The arms of a spraying drone fold about a vertical steel pin. A fork of glass-filled nylon holds a nylon knuckle between its two lugs. A spring stack on the pin squeezes the joint so that friction keeps a folded arm in place. This part goes into each lug.

- Lug: 7.2 mm thick, with a moulded 9 mm hole.
- Pin: 6 mm, turning in the part.
- Knuckle: its end face stands 1.6 mm from the lug's inner face. It is about 14.5 mm across, recessed within 9 mm.
- The fork's web comes within 7.7 mm of the pin's axis.
- Outside the upper lug a 12 mm steel washer, and outside the lower one the inner edge of a disc spring, brings 1.9 kN along the pin. Most of it must reach the knuckle, not stop in the lug.
- The part must not turn in the lug.
- 135° of swing, a few times a day, wet and unlubricated.
- 32,000 a year.

The part is a bearing for the pin and a brake disc for the knuckle at once. Brass runs on steel without grease and doesn't rust. At 32,000 a year C360 bar turns fast, so it is turned, knurled, reamed and parted off.

A flange of 15 mm lies inside the fork. It is 1.6 mm thick, so it fills the gap to the knuckle and needs almost no travel to brake. The body is 7.7 mm long in a 7.2 mm lug and stands 0.5 mm proud outside. Washer and spring therefore push on brass, and the force runs through to the knuckle. The chamfered end is the smallest section, with about 28.5 mm², so 1.9 kN gives about 67 MPa.

A straight knurl stops the part from turning. With a friction of 0.3 at a mean radius of 6 mm, the knuckle drags the part round with about 3.4 N m. A knurl of 9.08 mm would bite only 0.04 mm a side into the 9 mm hole, and a moulded nylon hole can scatter and swell by as much, so in a wide hole the part could slip. The knurl is therefore 9.3 mm over its crests, for a bite of 0.15 mm a side, of which a wide hole leaves about 0.11 mm. At a pitch of 0.8 mm it has 36 teeth, which then bear on about 28 mm² of nylon over the lug's 7.2 mm. The drag is about 740 N at their radius, or 26 MPa, which glass-filled nylon stands even when wet. The straight teeth still let the part slide along the hole toward the knuckle. The part is pressed in from inside the fork, with a 0.4 mm chamfer to lead it.

The model, in build123d:

```python
"""Hinge bush. z = 0 under the flange, which lies inside the fork and brakes the knuckle. A straight knurl keeps the seat from turning in its lug; drawn plain"""

import math
from build123d import *

PIN_D = 6
LUG_IN = 24.3
KNUCKLE_HALF = 22.7
BUSH_SEAT_D = 9.3  # over the crests of the knurl, pitch 0.8; the lug's hole is 9
BUSH_L = 7.7
BUSH_FLANGE_D = 15
BUSH_FLANGE_T = LUG_IN - KNUCKLE_HALF  # pressed home, the flange fills the room between lug and knuckle


def figure(plane, corners, inset=0):
    """A closed outline through corners (x, y) or (x, y, radius). An anticlockwise one can be moved inward by inset."""
    points, radii = [], []
    for before, corner, after in zip([corners[-1], *corners], corners, [*corners[1:], corners[0]]):
        here = Vector(corner[:2])
        a, b = (here - Vector(before[:2])).normalized(), (Vector(after[:2]) - here).normalized()
        points.append(here + Vector(-a.Y - b.Y, a.X + b.X) * (inset / (1 + a.dot(b))))
        radius = corner[2] if len(corner) > 2 else 0
        radii.append(radius and max(radius - math.copysign(1, a.cross(b).Z) * inset, min(radius, 1)))
    with BuildSketch(plane) as sketch:
        Polygon(*points, align=None)
        for point, radius in zip(points, radii):
            if radius:
                fillet(sketch.vertices().sort_by_distance(point)[0], radius)
    return sketch.sketch


def spin(profile, mode=Mode.ADD):
    """Revolves a profile of (radius, z) about the z axis."""
    return revolve(figure(Plane.XZ, profile), Axis.Z, mode=mode)


length, r, bore = BUSH_L, BUSH_SEAT_D / 2, PIN_D / 2
with BuildPart() as bush:
    spin([(bore, -length), (r - 0.4, -length), (r, 0.4 - length), (r, 0), (BUSH_FLANGE_D / 2, 0), (BUSH_FLANGE_D / 2, BUSH_FLANGE_T - 0.2), (BUSH_FLANGE_D / 2 - 0.2, BUSH_FLANGE_T),
          (bore + 0.3, BUSH_FLANGE_T), (bore, BUSH_FLANGE_T - 0.3)])

result = bush.part
```
